A motor's encoder rides on the end of the shaft, and its case must not turn with it. The shaft may run 0.02 mm off centre and shift 0.1 mm endways as the motor warms, and the encoder's small bearings should feel little of either. Seen along the axis, the case offers two M3 threads 42 mm apart. The motor's end shield offers two M4 threads 62 mm apart, at right angles to them and in nearly the same plane. Between those the shield is sunk 4 mm deep over a 54 mm circle. The encoder's hub, 14 mm across, turns in the middle. One is needed per motor, 1,500 a year.

The joint has to be stiff in rotation and soft in every other way. A flat spring does this without play or wear, so it is laser cut from hard 301 sheet, 0.5 mm thick.

A 33 mm square frame floats in the middle, with a 20 mm hole that clears the hub by 3 mm. Along each side runs a link 1 mm wide with 9 mm of free length. Two opposite links end in pads on the encoder, the other two in feet on the shield. Torque loads them lengthwise, where they are stiff. Sideways shift bends one pair in either direction, and end shift bends all four over the sunk floor.

Off-centre running of 0.02 mm stresses a link by 3 x 190,000 x 1 x 0.02/81 = 141 MPa. An end shift of 0.1 mm, shared by the two pairs, adds 176 MPa. Hard 301 bears both. Rounded corners at the links' ends spread the stress.

CAD program (build123d, mm):

```python
"""Torque spring."""

import math
from build123d import *

ENCODER_HOLES = 42
SPRING_T, SPRING_FRAME, SPRING_ID, SPRING_HOLES = 0.5, 33, 20, 62
SPRING_LINK, SPRING_HORN, SPRING_PAD = 1, 4, 7
CLEAR = {3: 3.4, 4: 4.5}


def polar(radius, degrees):
    return (radius * math.cos(math.radians(degrees)), radius * math.sin(math.radians(degrees)))


def turned(point, degrees):
    """A corner (x, y) or (x, y, radius), turned about the origin."""
    c, s = polar(1, degrees)
    return (point[0] * c - point[1] * s, point[0] * s + point[1] * c, *point[2:])


def outline(corners, plane=Plane.XY):
    """A closed sketch through corners (x, y), or (x, y, radius) where they are rounded."""
    with BuildSketch(plane) as sketch:
        Polygon(*[c[:2] for c in corners], align=None)
        for x, y, radius in (c for c in corners if len(c) > 2):
            fillet(sketch.vertices().sort_by_distance((x, y, 0))[0], radius)
    return sketch.sketch


SPRING_SCREWS = [(0, SPRING_HOLES / 2), (0, -SPRING_HOLES / 2)]
ENCODER_SCREWS = [(ENCODER_HOLES / 2, 0), (-ENCODER_HOLES / 2, 0)]


def spring_outline():
    """A frame with a thin link along each side: two end in the encoder's pads, two in the feet on the shield."""
    x, link, pad, frame = ENCODER_HOLES / 2, SPRING_LINK / 2, SPRING_PAD / 2, SPRING_FRAME / 2

    def side(screw):
        return [(x + link, -frame, 3), (x + link, -pad, 1), (screw + pad, -pad, 1.5), (screw + pad, pad, 1.5), (x - pad, pad, 1.5), (x - pad, -pad, 1.5),
                (x - link, -pad, 1), (x - link, SPRING_HORN - frame, 1), (frame, SPRING_HORN - frame, 1)]
    return [turned(corner, 90 * k) for k, screw in enumerate((x, SPRING_HOLES / 2) * 2) for corner in side(screw)]


shape = outline(spring_outline())
with BuildPart() as spring:
    with BuildSketch():
        add(shape)
        Circle(SPRING_ID / 2, mode=Mode.SUBTRACT)
        with Locations(*SPRING_SCREWS):
            Circle(CLEAR[4] / 2, mode=Mode.SUBTRACT)
        with Locations(*ENCODER_SCREWS):
            Circle(CLEAR[3] / 2, mode=Mode.SUBTRACT)
    extrude(amount=SPRING_T)

result = spring.part
```
